- Job: hold a clear dome on the end of an underwater vehicle's hull, and come off at every service.
- Datum: the dome's seat, z = 0, z outward on the hull's axis.
- Dome: flange 170 mm across, z = 0 to 7; above it a sphere of 80 mm radius centred at z = 4.
- Hull collar: 188 mm across, rim at z = 3, recess 170.4 mm. Eight M4 threaded inserts on an 89.5 mm radius, at 22.5 degrees from the top and every 45 degrees; M4 x 16 button-head screws.
- Thruster ducts stand left and right from z = 22 outward, 90 mm from the axis. The part must pass between them.
- Load: the dome's O-ring pushes out with about 1.5 kN. Water pressure seats the dome and does not load this part.
- Sea and fresh water. 120 a year.

The ring has to trap a 7 mm flange, sit on the collar's rim and leave between two ducts 180 mm apart. It is turned from PVC, which needs no coating in salt water, then milled and drilled.

A step 170.4 mm wide drops over the dome's flange. Above it a lip 5 mm thick reaches in to 161.5 mm, which clears the sphere (159.9 mm at that height) by 0.8 mm all round. The O-ring's 1.5 kN spreads to 2.9 N per mm of lip. At a 4 mm lever that bends it to 6 x 2.9 x 4 / 5² = 2.8 MPa, little for PVC.

The outside follows the collar at 188 mm, which would foul the ducts, so two flats 178 mm apart leave 1 mm each side. They fall midway between screws. Eight 4.5 mm holes pass the screws through 9 mm of ring, and 7 mm of thread remains in each insert.

The part in build123d (millimetres):

```python
"""Bezel."""

import math
from typing import NamedTuple
from build123d import *

class Arc(NamedTuple):
    """A point of a half section that is reached by an arc; r > 0 is convex."""
    d: float
    z: float
    r: float


class Drilled(NamedTuple):
    """A hole that runs along -Z of its place."""
    place: Location
    d: float
    depth: float
    tap: float = 0
    tap_depth: float = 0
    sink: float = 0
    flat: bool = False
    ream: bool = False


CLEAR = {2: 2.4, 3: 3.4, 4: 4.5, 5: 5.5, 6: 6.6}
ON_BASE = (Align.CENTER, Align.CENTER, Align.MIN)


def tan(degrees):
    return math.tan(math.radians(degrees))


def axial(angle, r, z):
    return Rot(0, 0, angle) * Pos(r, 0, z)


def half_section(*corners):
    """A turned piece's outline, up the outside and down the inside: (diameter, z), with a third number for a chamfer."""
    points = []
    for before, here, after in zip(corners[-1:] + corners[:-1], corners, corners[1:] + corners[:1]):
        if isinstance(here, Arc) or len(here) == 2:
            points.append(here if isinstance(here, Arc) else Arc(*here, 0))
            continue
        corner = Vector(here[0] / 2, here[1])
        for other in (before, after):
            cut = corner + (Vector(other[0] / 2, other[1]) - corner).normalized() * here[2]
            points.append(Arc(2 * cut.X, cut.Y, 0))
    return points


def section(points):
    with BuildSketch(Plane.XZ) as sketch:
        with BuildLine():
            for a, b in zip(points[-1:] + points[:-1], points):
                ends = (a.d / 2, a.z), (b.d / 2, b.z)
                RadiusArc(*ends, -b.r) if b.r else Line(*ends)
        make_face()
    return sketch.sketch


def drill(holes):
    """Cuts the holes in the part that is being built."""
    for hole in holes:
        mouth = hole.tap or hole.d
        tip = 0 if hole.flat else hole.d / 2 * tan(31)
        corners = [(0, -hole.depth - tip), (hole.d, -hole.depth)]
        if hole.tap:
            corners += [(hole.d, -hole.tap_depth), (hole.tap, -hole.tap_depth)]
        if hole.sink:
            corners += [(mouth, (mouth - hole.sink) / 2), (hole.sink, 0)]
        corners += [(hole.sink or mouth, 0.5), (0, 0.5)]
        face = Face(Wire.make_polygon([(d / 2, 0, z) for d, z in corners]))
        add(hole.place * Solid.revolve(face, 360, Axis.Z), mode=Mode.SUBTRACT)


COLLAR_D = 188
COLLAR_RIM = 3
DOME_FLANGE_D = 170
DOME_FLANGE = 7
DOME_RECESS = DOME_FLANGE_D + 0.4
BEZEL_H, BEZEL_BORE = 12, 161.5
BEZEL_FLATS = 178                                   # it comes off between the drive ducts
BEZEL_SEATS = [axial(22.5 + 45 * k, 89.5, BEZEL_H) for k in range(8)]
BEZEL = half_section(
    (DOME_RECESS, COLLAR_RIM, 0.5), (COLLAR_D, COLLAR_RIM, 0.4), (COLLAR_D, BEZEL_H, 0.6), (BEZEL_BORE, BEZEL_H, 1.5),
    (BEZEL_BORE, DOME_FLANGE, 0.5), (DOME_RECESS, DOME_FLANGE))
BEZEL_HOLES = [Drilled(seat, CLEAR[4], BEZEL_H - COLLAR_RIM + 1) for seat in BEZEL_SEATS]

with BuildPart() as bezel:
    revolve(section(BEZEL), Axis.Z)
    Box(2 * COLLAR_D, BEZEL_FLATS, 2 * BEZEL_H, align=ON_BASE, mode=Mode.INTERSECT)
    drill(BEZEL_HOLES)

result = bezel.part
```
